Where a servo's lead leaves its metal case, something must guard the insulation from the edge and take a pull on the lead. The lead is three cores, each 1.1 mm across, side by side. With the wall's outer face as datum, the wall is 0.8 mm thick and has a slot 4.6 × 2.2 mm with round ends. Outside is a recess 2.4 mm deep and 5.8 mm wide, into which the lead must still fold; its roof is 1.7 mm above the slot's middle. Inside, the floor is 2.0 mm below that middle. The part is fitted from inside, meets dust, damp, grease and vibration, and 5,000 are needed a year.

Soft edges and a snap-in fit point to rubber; NBR withstands grease. The neck fills the slot through the whole wall.

A pull on the lead draws the part outward, so the larger flange is inside: it stands out 0.8 mm all round and is 0.8 mm thick, which just clears the floor. The outer lip only has to keep the part from falling in. It stands out 0.35 mm, and a chamfer helps it squeeze through the slot from inside. At 0.6 mm thick it leaves 1.8 mm of the recess for the folded 1.1 mm cores.

The cores share one flat opening, 3.3 × 0.95 mm, which squeezes them by 0.15 mm. The squeeze alone would let them slip under a pull, so a drop of glue bonds them in the opening once the part and its wall have been slid up the lead into place. The mould has two plates and parts at the wall's inner face, where the flange begins; the lip, which must squeeze through the slot anyway, is soft enough to be stripped out of its 0.35 mm undercut.

CAD program (build123d, mm):

```python
"""Grommet. Along z through the wall, whose outer face is z = 0: a lip outside, and a flange all round inside that takes a pull."""

from build123d import *

LEAD_D = 1.1
EXIT_W = 4.6
EXIT_H = 2.2
EXIT_WALL = 0.8
GROMMET_FLANGE, GROMMET_FLANGE_T, GROMMET_LIP, GROMMET_LIP_T, LEAD_GRIP = 0.8, 0.8, 0.35, 0.6, 0.15


def level(z):
    return Plane.XY.offset(z)


def edges_at(shape, z):
    return shape.edges().filter_by(lambda e: all(abs(e.position_at(t).Z - z) < 1e-4 for t in (0, 0.3, 1)))


def exit_outline(more=0.0):
    """The slot in the wall, seen from outside the case, about its middle; "more" widens it all round."""
    with BuildSketch() as outline:
        SlotOverall(EXIT_W + 2 * more, EXIT_H + 2 * more)
    return outline.sketch


lip, neck, flange = exit_outline(GROMMET_LIP), exit_outline(), exit_outline(GROMMET_FLANGE)
with BuildPart() as grommet:
    extrude(lip, amount=GROMMET_LIP_T, dir=(0, 0, 1))
    chamfer(edges_at(grommet.part, GROMMET_LIP_T), GROMMET_LIP)
    extrude(neck, amount=EXIT_WALL, dir=(0, 0, -1))
    with BuildSketch(level(-EXIT_WALL)):
        add(flange)
    extrude(amount=-GROMMET_FLANGE_T)
    with BuildSketch():
        SlotOverall(3 * LEAD_D, LEAD_D - LEAD_GRIP)
    extrude(amount=EXIT_WALL + GROMMET_FLANGE_T, both=True, mode=Mode.SUBTRACT)

result = grommet.part
```
